Something has to hold each propeller on its shaft and fair off the end of its hub. A vehicle has six propellers, so we need 72 a year.

The aluminium hub is 44 mm in diameter with a 15 mm bore. The shaft ends 2 mm inside the hub's outer face and has an M6 thread 17 mm deep in its middle. On its other side the hub rests against a shoulder. The hub's face also has two 5.5 mm holes for a puller, 14 mm from the axis, which should be covered in use.

A key carries the torque. When thrust is reversed, about 350 N tries to pull the propeller off. It turns at 2,000 rpm both ways in seawater. The M6 cap screw is 20 mm long, with a head 10 mm across and 6 mm high, and sits on a locking washer pair 10.8 mm across and 2 mm thick.

The screw must clamp the hub, so this part must not bottom on the shaft. The 2 mm gap at the shaft's end ensures that, as long as this part bears on the hub's face. A flat back of 44 mm does so, matches the hub and covers the puller's holes.

I turn it from 6061-T6, the hub's own kind of metal, so no galvanic pair forms between them. It is 12 mm long: a 4.5 mm cylinder, then a taper to a 22 mm flat nose.

A recess 11 mm wide and 8 mm deep takes the washers and the head, 2 + 6 mm, so the head ends flush with the nose and nothing catches weed. Under the washers 4 mm of metal remains, with a 6.6 mm hole for the screw. Washers, metal and gap take 2 + 4 + 2 mm of the screw's 20, so 12 mm enters the shaft and doesn't bottom in the 17 mm thread. The reversed thrust of 350 N is small for an M6 screw. The washers matter more, since they stop it loosening in either direction.

CAD program (FreeCAD, mm):

```python
"""Propeller cone: z runs from its nose at 0 to the hub's outer face at 12."""

import FreeCAD as App
import Part
from FreeCAD import Vector

CLEAR = {3: 3.4, 4: 4.5, 5: 5.5, 6: 6.6, 8: 9, 10: 11}
HUB_D = 44
HUB_Z = (12, 62)

nose = Part.makeCone(22 / 2, HUB_D / 2, 7.5)
rim = Part.makeCylinder(HUB_D / 2, HUB_Z[0] - 7.5, Vector(0, 0, 7.5))
head_bore = Part.makeCylinder(11 / 2, 8)
screw_hole = Part.makeCylinder(CLEAR[6] / 2, HUB_Z[0])

p = nose.fuse(rim).removeSplitter()
p = p.cut(head_bore.fuse(screw_hole))

result = p.removeSplitter()
Part.show(result)
```
